A small servo drives a belt in a robot's forearm, and sliding the servo tightens that belt. This part carries the servo on the inner side of an arm wall.

Origin on the motor's shaft, x toward the driven pulley, y down, in mm.
- Motor: 40 square, pilot 30 x 2.5, clearance holes for M4 on a 46 circle at 45°. Its flange is 5 thick.
- Arm wall: 5 thick, with slots 7.5 x 4.5 along x at (-14, 32.5), (14, 32.5) and (29, 5). Their screws are turned from outside, and nobody can reach a nut.
- Pocket in the arm: x -25 to 38, y -22 to 39, with corners of 7 radius. The part slides 1.5 each way in it.
- Belt pull: 150 N, 20 in front of the motor's face.
- M4 x 10 screws throughout; none may stand out on the far side.
- 1,500 a year are needed.

Since no nut can be reached, both sets of screws need threads in the plate, and the arm's set is loosened each time the belt is tightened. Mild steel bears that better than aluminium. I make the plate 6 mm thick: each M4 x 10 goes through 5 mm of flange or wall and 5 mm into the plate, so its tip stays 1 mm below the surface.

The outline is 56 x 59 mm. It just covers the motor and reaches out to the three slots, with at least 5.5 mm from each slot screw to the edge, and it keeps clear of the pocket while it slides.

A 30.3 hole takes the motor's pilot. With about 3 kN of clamp each and a friction of 0.15, each arm screw holds 450 N. The belt pulls 23 mm above the middle of the three, which adds a twist of 3.5 Nm to its 150 N. The screw at (29, 5) bears the most, about 105 N, so it holds four times its load.

Laser cutting gives the outline and the pilot hole in one go. Seven holes are then tapped, and the plate is tumbled and zinc plated.

CAD program (CadQuery, mm):

```python
"""J6 motor plate."""

import cadquery as cq

TAPPED = 4  # diameter of the threaded holes
WRIST_SERVO_PILOT = 30
WRIST_SERVO_PCD = 46

J6_PLATE_THICK = 6
J6_PLATE_SLOTS = [(-14, -32.5), (14, -32.5), (29, -5)]  # x and z in the link; the plate's y is the link's -z

plate = (
    cq.Workplane("XY")
    .center(7, 8.5)
    .rect(56, 59)
    .extrude(J6_PLATE_THICK)
    .edges("|Z")
    .fillet(5)
)

result = (
    plate.faces(">Z")
    .workplane(origin=(0, 0, 0))
    .hole(WRIST_SERVO_PILOT + 2 * 0.15)
    .polarArray(WRIST_SERVO_PCD / 2, 45, 360, 4)
    .hole(TAPPED)
    .pushPoints([(x, -z) for x, z in J6_PLATE_SLOTS])
    .hole(TAPPED)
)
```
